We need 60 foot plates a year, to stand a robot's column on its rail carriage.

Positions are from the column's axis, x along the rail.

Below, the carriage offers only two bars, 12 mm wide and 226 mm long, at y = ±102 to ±114. Their middle is at x = 13, and they have M5 threads at x = -67 and 93, y = ±108. Between them the rail's fixed cover lies just 2 mm lower than the bars' tops, so nothing may hang down.

Above, the column measures 116 x 180 mm and has M6 threads in its lower end at x = ±51.5, y = ±75.5. Three cables, up to 6 mm thick, come from the bench side and must get into the hollow column under its wall. A loose cover strip in the column's front stands at x = 51, y = 0. It has a 5.2 mm hole in its lower end, and must be located there yet tilt out for service.

The column with its arm weighs 28 kg. The arm's overhang and somebody stopping it at its top give 178 N m along the rail.

The foot bridges the rail's cover from bar to bar and must stay flat underneath. It is a 226 x 228 mm plate, 12 mm thick, milled from 6061 and powder coated.

The column's four M6 screws come from below and are countersunk, so they clear the cover. The four M5 screws into the carriage come from above, outside the column, where a key reaches them with the column standing.

The cables run in a groove 28 mm wide and 7 mm deep, which leaves 5 mm of floor. It lies along the bridge's span and so takes only 28 of the 226 mm that carry the load.

One column corner presses with 178 / 0.103 / 2 + 69 = 933 N, 32.5 mm inside the carriage's screws. That is 30 N m on half the plate. Beside the countersink 86 mm of width remain, so the stress is about 15 MPa.

A pressed-in 5 mm dowel stands up 6 mm at x = 51. It locates the strip, which can be tilted and lifted off it.

CAD program (build123d, mm):

```python
"""Column foot."""

from build123d import *

CARRIAGE_L = 226
CARRIAGE_W = 228
CARRIAGE_WALL = 12
FOOT_T = 12
COLUMN_W = 116
COLUMN_D = 164
COLUMN_X = -13
PRESS = 0.03
DOWEL = (5, 16)
Z = Vector(0, 0, 1)
CUT = Mode.SUBTRACT
SIDES = (-1, 1)
CLEAR = {3: 3.4, 4: 4.5, 5: 5.5, 6: 6.6}


def about(size, middle=0):
    return middle - size / 2, middle + size / 2


def block(x, y, z, r=0, mode=Mode.ADD):
    """A box between the limits x, y and z; r rounds its upright edges."""
    with BuildSketch(Plane.XY.offset(z[0])) as plan:
        with Locations((sum(x) / 2, sum(y) / 2)):
            RectangleRounded(x[1] - x[0], y[1] - y[0], r) if r else Rectangle(x[1] - x[0], y[1] - y[0])
    extrude(plan.sketch, z[1] - z[0], mode=mode)


def holes(places, along, d, depth, **kind):
    return [dict(at=tuple(at), along=tuple(along), d=d, depth=depth, **kind) for at in places]


def passing(places, along, m, depth, **kind):
    return holes(places, along, CLEAR[m], depth + 3, **kind)


def sunk(places, along, m, depth):
    return passing(places, along, m, depth, countersink=round(2.24 * m, 2))


def drill(table):
    """Cuts a table of holes; depth reaches to the drill's point, threads are plain."""
    tools = []
    for h in table:
        r = h.get("ream", h["d"]) / 2
        wall = [(r, h["depth"] - 0.6 * r), (0, h["depth"])]
        if "tap" in h:
            mouth = [(h["tap"] / 2, 0), (h["tap"] / 2, h["tap_depth"]), (r, h["tap_depth"])]
        elif "countersink" in h:
            mouth = [(h["countersink"] / 2, 0), (r, h["countersink"] / 2 - r)]
        elif "counterbore" in h:
            mouth = [(h["counterbore"][0] / 2, 0), (h["counterbore"][0] / 2, h["counterbore"][1]), (r, h["counterbore"][1])]
        else:
            mouth = [(r, 0)]
        half = Face(Wire.make_polygon([(a, 0, b) for a, b in [(0, 0), *mouth, *wall]]))
        tools.append(Solid.revolve(half, 360, Axis.Z).moved(Location(Plane(h["at"], z_dir=h["along"]))))
    add(tools, mode=CUT)


def square(a, b, x=0, y=0):
    return [(x + i * a / 2, y + j * b / 2) for i in SIDES for j in SIDES]


FOOT_BOLTS = square(CARRIAGE_L - 66, CARRIAGE_W - CARRIAGE_WALL)
COLUMN_PORTS, STRIP_PORT = square(COLUMN_W - 13, COLUMN_D - 13), (COLUMN_W / 2 - 7, 0)
FOOT_SCREWS = sunk([(x, y, -FOOT_T) for x, y in COLUMN_PORTS], Z, 6, FOOT_T)
FOOT_CLAMPS = passing([(x - COLUMN_X, y, 0) for x, y in FOOT_BOLTS], -Z, 5, FOOT_T)
FOOT_PIN = holes([(*STRIP_PORT, 0)], -Z, DOWEL[0] - 0.2, FOOT_T + 4, ream=DOWEL[0] - PRESS)
CABLE_WAY = (28, 7)

with BuildPart() as part:
    block(about(CARRIAGE_L, -COLUMN_X), about(CARRIAGE_W), (-FOOT_T, 0), 3)
    block(about(CABLE_WAY[0], -COLUMN_X), about(CARRIAGE_W), (-CABLE_WAY[1], 0), mode=CUT)
    drill(FOOT_SCREWS + FOOT_CLAMPS + FOOT_PIN)

result = part.part
```
